Design the piece that joins two folding propeller blades to a drone's motor.

Datum: the motor's axis and its flat top face, 46 mm across.
- The face has four M3 threads, ±9 mm along the line of the blade bolts and ±15 mm across it. The shaft's head, 16 mm across and 2 high, stands in the middle and centres the propeller.
- Each blade pivots on an M5 bolt, 40 mm from the axis. Its root is a 32 mm wide eye with straight sides to 12 mm beyond the bolt, and rests on a 28 mm washer.
- A 9.75 mm spacer on each bolt carries a flat strap that joins both bolts above the blades. The strap needs support near the middle.
- Blades swing 120° either way, clear of the M3 screw heads, and stop there.
- At 4,300 rpm each blade pulls outward with 2.2 kN and lifts with 70 N, about 250 mm out.
- Spray and dust.
- 1,200 a year.

One pair of posts does two jobs. Each is 8 mm across, carries the strap on an M4 thread, and stops a blade. At 120° the side of the root, 16 mm from the bolt's line, must meet the post's side, so the post stands (16 + 4) / sin 120° = 23.1 mm inside the bolt, 16.9 mm from the axis. It rises 19.75 mm, level with the spacers.

The foot is 4 mm thick, so M3 heads end 7 mm up. The 28 mm pads under the blades are 10 mm high and lift the roots over them. A 12 mm spine joins the pads. Beside the motor's face, lift bends foot and spine by 70 N x 227 mm = 16 N m, about 70 MPa even without the strap's help.

A 16.05 mm recess, 2.3 deep, centres the hub on the shaft's head. It is milled from 6061-T6 from above in steps, with the recess bored in a second set-up, then tumbled and anodised.

The part in OpenSCAD (millimetres):

```openscad
// Propeller hub.

$fn = 96;

CLEAR_3 = 3.4;
PITCH_4 = 0.7;
ROOT_FILLET = 4.2;
SHAFT_HEAD_D = 16;
SHAFT_HEAD_H = 2;
BOLT_R = 40;
ROOT_W = 32;
ROOT_T = 6.5;
HUB_FOOT_T = 4;
HUB_POST_H = 10;
HUB_W = 20;
HUB_SCREW_X = 9;
HUB_SCREW_Y = 15;
HUB_LOBE_R = 4.5;
GRIP_D = 28;  // the faces and nylon washers that hold a root
WASHER_T = 1;
WAVE_GAP = 1.25;
STRAP_TAP = 9;
STOP_D = 8;
SPINE_W = 12;
BLADE_SWING = 120;
PILOT_D = SHAFT_HEAD_D + 0.05;
PILOT_H = SHAFT_HEAD_H + 0.3;
STOP_X = BOLT_R - (ROOT_W + STOP_D) / 2 / sin(BLADE_SWING);
BLADE_SPACER_L = 2 * WASHER_T + ROOT_T + WAVE_GAP;
STRAP_Z = HUB_POST_H + BLADE_SPACER_L;
SIDES = [1, -1];
HUB_SCREWS = [for (sx = SIDES, sy = SIDES) [sx * HUB_SCREW_X, sy * HUB_SCREW_Y]];
eps = 0.01;

// A hole up from z = 0, open at both ends.
module through(d, h) {
    translate([0, 0, -eps]) cylinder(d = d, h = h + 2 * eps);
}

// A blind hole down from z = 0.
module drill_down(d, depth) {
    translate([0, 0, -depth]) cylinder(d = d, h = depth + eps);
}

// A blind thread, drilled three pitches deeper.
module tap(d, pitch, depth) {
    drill_down(d, depth);
    drill_down(d - pitch, depth + 3 * pitch);
}

// Rounds the inner corners.
module fillet_inner(r) {
    offset(r = -r) offset(delta = r) children();
}

// A bar between the blade bolts, with a round grip face at each.
module grips_and_bar(w) {
    for (s = SIDES) translate([s * BOLT_R, 0]) circle(d = GRIP_D);
    hull() for (s = SIDES) translate([s * BOLT_R, 0]) circle(d = w);
}

module foot() {
    fillet_inner(ROOT_FILLET) {
        grips_and_bar(HUB_W);
        hull() for (p = HUB_SCREWS) translate(p) circle(r = HUB_LOBE_R);
    }
}

module spine() {
    fillet_inner(ROOT_FILLET) grips_and_bar(SPINE_W);
}

module hub() {
    difference() {
        union() {
            linear_extrude(HUB_FOOT_T) foot();
            linear_extrude(HUB_POST_H) spine();
            // carries the strap and ends the blade's swing
            for (s = SIDES) translate([s * STOP_X, 0, 0]) cylinder(d = STOP_D, h = STRAP_Z);
        }
        for (s = SIDES) {
            translate([s * STOP_X, 0, STRAP_Z]) tap(4, PITCH_4, STRAP_TAP);
            translate([s * BOLT_R, 0, 0]) through(5, HUB_POST_H);
        }
        for (p = HUB_SCREWS) translate(p) through(CLEAR_3, HUB_FOOT_T);
        // pilots on the shaft's head
        translate([0, 0, -eps]) cylinder(d = PILOT_D, h = PILOT_H + eps);
    }
}

hub();
```
